The front edge of an instrument's 8 mm aluminium deck is free over 456 mm, between a column and a side plate, and a camera column of about 2 kg stands on it. A stiffener under that edge must keep it from sagging, so that the picture stays sharp; 40 a year are needed.

Take the deck's underside, its front edge and the machine's centre line as datums. The deck has 5.5 mm holes 5 mm behind the edge, 150 mm left and 105 mm right of centre. The camera column stands 57 mm left. Its slide comes down 2 mm in front of the edge, and a moving stage passes 14 mm behind it. A sensor on that stage crosses 54 mm below the deck. Sideways there is room from 268 mm left to 188 mm right. The air is at 15 to 30 °C.

Depth gives the most stiffness for the metal, and there are 54 mm of it under the deck. The bar is 50 mm deep, so the sensor passes 4 mm below. It is 10 mm thick and flush with the deck's edge, which leaves 2 mm to the camera's slide in front and 4 mm to the stage behind.

This section has 10 x 50³ / 12 = 104,000 mm⁴, about six times that of the whole 380 mm deep deck. Between the two screws, 255 mm apart, the camera's 20 N bends it by only 20 x 255³ / (48 x 69,000 x 104,000) = 0.001 mm. It is 335 mm long, so only 78 and 43 mm of bare deck remain beside it.

The edge sags more than the bar bends, because the bar holds the deck only at its screws. From there to the column and the side plate the deck bends alone, over 118 and 83 mm, and these ends carry 10.7 and 9.3 N. If only a strip 60 mm wide bears them, with 60 x 8³ / 12 = 2,560 mm⁴, the edge sags under the camera by (10.7² x 118³ + 9.3² x 83³) / (3 x 69,000 x 2,560 x 20) = 0.022 mm. Without the bar it would be 20 x 211² x 245² / (3 x 69,000 x 2,560 x 456) = 0.22 mm. The sag under the camera's weight is steady, so the camera's slide takes it up in focusing.

A plain rectangle needs no milling: the bar is sawn from 6061 flat stock, drilled and tapped in a jig and anodised. The two M5 threads in its upper edge are 10 mm deep, for 16 mm screws that enter by 8 mm.

The model, in CadQuery:

```python
"""Beam, modelled upside down: z = 0 is its upper edge, on the deck's underside, and z runs down.

x runs to the right from the machine's centre line; y = 0 lies 5 behind the deck's front edge.
"""

import cadquery as cq

METRIC = {2: (0.4, 2.4, 4.5), 2.5: (0.45, 2.9, 5), 3: (0.5, 3.4, 6), 4: (0.7, 4.5, 8), 5: (0.8, 5.5, 10), 6: (1, 6.6, 11)}  # pitch, clearance, counterbore

BEAM_T = 10
BEAM_H = 50
BEAM_SPAN = (-190, 145)
BEAM_SCREWS = (-150, 105)


def tapped(size, places, depth):
    """A blind thread, drilled three pitches deeper."""
    pitch = METRIC[size][0]
    points = cq.Workplane("XY").pushPoints(places)
    thread = points.circle(size / 2).extrude(depth)
    drill = points.circle((size - pitch) / 2).extrude(depth + 3 * pitch)
    return thread.union(drill)


height = BEAM_H

result = (
    cq.Workplane("XY")
    .center(sum(BEAM_SPAN) / 2, 0)
    .rect(BEAM_SPAN[1] - BEAM_SPAN[0], BEAM_T)
    .extrude(height)
    .cut(tapped(5, [(x, 0) for x in BEAM_SCREWS], 10))
)
```
